With no supply, a person turns a switch by a lever fixed across a socket hub. This request is for the lever itself. Distances are in mm along the lever from the hub's axis.

1. The hub is 25.4 in diameter. Its cross hole is 14 in diameter and tilted 10°, so that the lever rises away from the panel. The joint is permanent.
2. Turning the switch takes 37 N m. The hand may push with at most 200 N at the middle of the grip.
3. A bought push-on grip, for 14.3 rod, covers the last 75 and adds 4 at the end.
4. Stowed, the lever snaps into two spring clips for 14.3 rod, at 35 and 175. Grip included, it must end before 270.
5. A forced switch may see 75 N m. The lever must not bend.
6. Indoor use, 1,500 a year.

The clips and the grip call for 14.3 mm rod, so the lever is turned from C45 bar of 14.29 mm and zinc plated. Only the seat has to be cut down.

Its length comes from the hand. The rod runs 250 mm beyond the seat and ends 265 mm from the hub's axis, or 269 mm with the grip, inside the room. The middle of the grip is then 229.5 mm out, which the tilt makes 226 mm of lever: 37 N m / 0.226 m = 164 N.

The seat is 25 mm long and 14.04 mm in diameter, a press fit in the 14 mm hole. It is also the weakest section. A forced 75 N m means 332 N at the grip, and 332 N x 217 mm at the hub's surface gives 265 MPa in bending. Normalised C45 yields at about 340 MPa, so the lever stays straight.

Both ends have 1 mm chamfers, one to start the press fit and one to start the grip.

CAD program (build123d, mm):

```python
"""Handle lever. z runs toward the grip from the seat's outer end, which lies 15 mm from the hub's axis."""

from collections import namedtuple
from build123d import *

def sizes(**named):
    """The sizes of one feature, by name."""
    return namedtuple("Sizes", named)(**named)


PRESS = 0.02
EDGE_BREAK, LEAD = 0.2, 0.5
HANDLE_ROD = 14.287
HANDLE_LENGTH = 250
HANDLE_SEAT = sizes(d=14, length=25, shoulder=15)


def outline(points, mode=Mode.ADD):
    """A polygon, whichever way its corners run."""
    area = sum(a[0] * b[1] - b[0] * a[1] for a, b in zip(points, points[1:] + points[:1]))
    Polygon(*(points if area > 0 else points[::-1]), align=None, mode=mode)


def turned(start, *steps, lead=0, edges=0):
    """Round steps (diameter, end) along z, with a lead-in at both ends. With edges, shoulders are chamfered and low steps tapered."""
    points, z = [], start
    for d, end in steps:
        r, rise = d / 2, d / 2 - points[-1][0] if points else 0
        shoulder = abs(rise) > 3 * edges
        if edges and rise > 0:
            points += [(r - edges, z), (r, z + edges), (r, end)] if shoulder else [(r, z + 2 * rise), (r, end)]
        elif edges and rise < 0:
            points[-1:] = [(r - rise, z - edges), (r - rise - edges, z), (r, z), (r, end)] if shoulder else [(r - rise, z + 2 * rise), (r, z), (r, end)]
        else:
            points += [(r, z), (r, end)]
        z = end
    if lead:
        first, last = points[0][0], points[-1][0]
        points = [(first - lead, start), (first, start + lead), *points[1:-1], (last, z - lead), (last - lead, z)]
    with BuildSketch(Plane.XZ) as half:
        outline([(0, start), *points, (0, z)])
    revolve(half.sketch, Axis.Z)


with BuildPart() as part:
    turned(-HANDLE_SEAT.length, (HANDLE_SEAT.d + 2 * PRESS, 0), (HANDLE_ROD, HANDLE_LENGTH), lead=2 * LEAD, edges=EDGE_BREAK)

result = part.part
```
